- **What it does:** ties a table's front and rear legs together at the floor, so that the feet can't spread.
- **Datum:** centre of the front leg's rear face, at the middle of the rail's height; y runs back.
- **Front leg:** 60 wide, 25 thick, its face at y = 0. Its front is on show and can't be pierced. It takes a standard 34 mm cam bolt at the datum, and has 8 mm holes 16 deep at x = ±15.
- **Rear leg:** same section, its face at y = 263. An M6 × 70 bolt passes through it from behind on the axis. Same holes at x = ±15.
- **Ground:** 14.5 below the datum, sometimes mopped.
- **Load:** a push on the table puts 7.5 N m on each end, bending it up or down.
- **Looks:** seen from above and both sides.
- **Quantity:** 20,000 a year, two per table.

Laid flat, the rail can share the legs' 60 × 25 section, so one ripped MDF strip serves both. It is cut to 263 and clears the ground by 2.

The front end is drawn in by a cam 34 from the end, because the leg's face must stay whole. Taken at 430 N, the cam alone bears only 430 × 0.0125 = 5.4 N m. Two glued dowels, each good for π × 8 × 15 × 2 = 750 N, raise that to about 24 N m before the edge crushes. Their holes are 8 × 16 in both ends.

Behind, the M6 bolt runs in a 7 mm hole 50 deep to a barrel nut 35 from the end. The bolt reaches 45 in, so it passes the nut's middle by 10.

Both cross bores open downward, out of sight. Sealer and paint guard the faces, edges and ends from mop water, but not the raw walls of these two bores, which would soak and swell if left open 2 above the floor. So each is closed by a self-adhesive 19 mm cover cap, 0.5 thick, stuck on once its joint is tight. The cap laps the wider bore, the cam's 15, by 2 all round and leaves 1.5 to the ground. That takes four caps a table.

CAD program (CadQuery, mm):

```python
"""Rail."""

import cadquery as cq

LEG_W = 60
LEG_T = 25
FRAME_D = 313
RAIL_L = FRAME_D - 2 * LEG_T
LEG_DOWEL_X = (-15, 15)  # a glued dowel on each side of the bolt or cam, at both ends
DOWEL_D = 8
DOWEL_L = 30
DOWEL_HALF, DOWEL_SPARE = DOWEL_L / 2, 2
DOWEL_HALF_HOLE = (DOWEL_D, DOWEL_HALF + DOWEL_SPARE / 2)  # between the thick boards of the frames
CAM_D, CAM_H, CAM_AXIS, CAM_B = 15, 11.5, 7.5, 34  # 15 mm cam, bored 34 from the edge
CAM_UNDER = CAM_H - CAM_AXIS + 0.5  # from the bolt's axis on to the bore's floor
PIN_EDGE_HOLE = (8, CAM_B)
BOLT_HOLE, BOLT_REACH, BOLT_HOLE_REACH = 7, 60, 75  # from the head to the nut, and to the hole's end
NUT_D = 10
NUT_L = 13
NUT_HOLE = (NUT_D + 0.2, (LEG_T + NUT_L) / 2)
RAIL_NUT_IN = BOLT_REACH - LEG_T


def bore(body, plane, origin, points, d, depth):
    """Holes at points of the plane; a positive depth goes along its normal."""
    face = cq.Workplane(plane, origin=origin)
    return body.copyWorkplane(face).pushPoints(points).circle(d / 2).cutBlind(depth)


def cam_hole(thickness):
    return CAM_D, thickness / 2 + CAM_UNDER


rail = cq.Workplane("XY").box(LEG_W, RAIL_L, LEG_T, centered=(True, False, True))
rail = bore(rail, "XY", (0, 0, -LEG_T / 2), [(0, CAM_B)], *cam_hole(LEG_T))  # a 19 mm cover cap closes this bore and the nut's
rail = bore(rail, "XY", (0, 0, -LEG_T / 2), [(0, RAIL_L - RAIL_NUT_IN)], *NUT_HOLE)
pin_d, pin_depth = PIN_EDGE_HOLE
rail = bore(rail, "XZ", (0, 0, 0), [(0, 0)], pin_d, -pin_depth)
rail = bore(rail, "XZ", (0, RAIL_L, 0), [(0, 0)], BOLT_HOLE, BOLT_HOLE_REACH - LEG_T)
dowel_d, dowel_depth = DOWEL_HALF_HOLE
for y, depth in ((0, -dowel_depth), (RAIL_L, dowel_depth)):
    rail = bore(rail, "XZ", (0, y, 0), [(x, 0) for x in LEG_DOWEL_X], dowel_d, depth)

result = rail
```
